- Protects a motor's leads where they pass through two aluminium plates to the drive board.
- The plates lie face to face, 7 mm and 2.5 mm thick. Both have the same window, 16 × 10 mm with round ends. Datum: the window's centre, at the board-side face of the thinner plate.
- Five leads run through together: three of 1.5 mm and two of 0.8 mm, in a bundle under 5 mm across.
- Their plug is already on and is far larger than the bundle.
- The board lies 2.5 mm above the datum.
- Vibration from the motor; warm, dry air.
- It must stay in place without fasteners.
- 500 a year.

The plug passes the window first and the bush has to follow, so it must open. A 0.6 mm slit runs from the centre hole to one long side, and the bush is slipped over the leads.

It is a flat shape of one thickness, so it is cut from 6 mm EPDM sheet by water jet. A die's blades can't stand 0.6 mm apart to clear the slit, and a mould would not pay at 500 a year. EPDM is soft on the insulation and stands the warmth.

The outline is 16.3 × 10.3 mm, 0.15 mm larger a side than the window. Pressed in, it narrows the slit and holds itself. The hole is 5.5 mm, which leaves the bundle loose. Six millimetres fill the thin plate and reach 3.5 mm into the thick one, so the edges at the joint are covered and nothing stands up toward the board.

The model, in CadQuery:

```python
"""Lead bush. z = 0 is the thinner plate's board-side face, and +z runs into the plates, away from the board."""

import cadquery as cq

LEAD_WINDOW = (10, 16)
LEAD_HOLE_D = 5.5
LEAD_BUSH_T = 6


def lead_bush_outline():
    """Slit, so that it goes on over the leads; 0.15 a side larger than its window."""
    return (
        cq.Sketch()
        .slot(LEAD_WINDOW[1] - LEAD_WINDOW[0], LEAD_WINDOW[0] + 0.3, angle=90)
        .circle(LEAD_HOLE_D / 2, mode="s")
        .push([(LEAD_WINDOW[0] / 2, 0)])
        .rect(LEAD_WINDOW[0], 0.6, mode="s")
        .reset()
    )


result = cq.Workplane("XY").placeSketch(lead_bush_outline()).extrude(LEAD_BUSH_T)
```
